A serving robot's scanner, 70 mm round and 190 g, must sit ahead of the deck that carries it, and stay level to within 0.1 degree while the robot rolls over door strips. Taking the deck's top as height 0 and its front edge as y = 0, the scanner's axis is at y = -54 mm, and its four M3 threads lie 40 x 40 mm apart in its base; the deck has two M5 threads at x = ±28, y = 10 mm. The scanner's window begins 22 mm above its base and must look over a cover edge at height 17, under a roof at 54, with the bracket staying below 13. The maker needs 300 a year.

The heights allow a flat plate: 3 mm thick, it puts the window's lower edge at 25 mm, 8 mm over the cover. No bend means no bend error in the scan plane, so I laser-cut it from S235 and zinc plate it.

It measures 76 x 110 mm with 8 mm corners. That covers the scanner's base and laps 18 mm onto the deck, 8 mm past the two M5 screws.

The overhang is stiff enough. The scanner's 1.9 N at 54 mm from the deck's edge tilts the plate by 1.9 x 54² / (2 x 210,000 x 171) = 0.00008 rad, and the 1.6 N of the plate's own 92 mm overhang adds at most 1.6 x 92² / (6 x 210,000 x 171) = 0.00006 rad. Together that is 0.008 degree, and a jolt of 5 g still stays under 0.05. The M3 screws come up from below, ahead of the deck, where a key reaches them.

The model, in CadQuery:

```python
"""Lidar bracket. It lies on the deck's top at z = 0; y = 0 is 70 behind the deck's front edge."""

import cadquery as cq

SIDES = (1, -1)  # left, right
LIDAR_Y = -124
CLEAR = {3: 3.4, 4: 4.5, 5: 5.5, 6: 6.6, 8: 9}  # clearance holes
SHEET_T = 3


def mirrored(*points):
    return [(sx * x, y) for sx in SIDES for x, y in points]


def grid(x, y, at=(0, 0)):
    """The corners of a rectangle; a side of 0 gives two points."""
    return sorted({(at[0] + sx * x / 2, at[1] + sy * y / 2) for sx in SIDES for sy in SIDES})


LIDAR_SCREWS = grid(40, 40, (0, LIDAR_Y))
LIDAR_BRACKET_SCREWS = mirrored((28, -60))


bracket = (
    cq.Workplane("XY")
    .center(0, LIDAR_Y + 17)
    .rect(76, 110)
    .extrude(SHEET_T)
    .edges("|Z")
    .fillet(8)
)
for points, d in ((LIDAR_SCREWS, CLEAR[3]), (LIDAR_BRACKET_SCREWS, CLEAR[5])):
    bracket = bracket.cut(cq.Workplane("XY").pushPoints(points).circle(d / 2).extrude(SHEET_T))

result = bracket
```
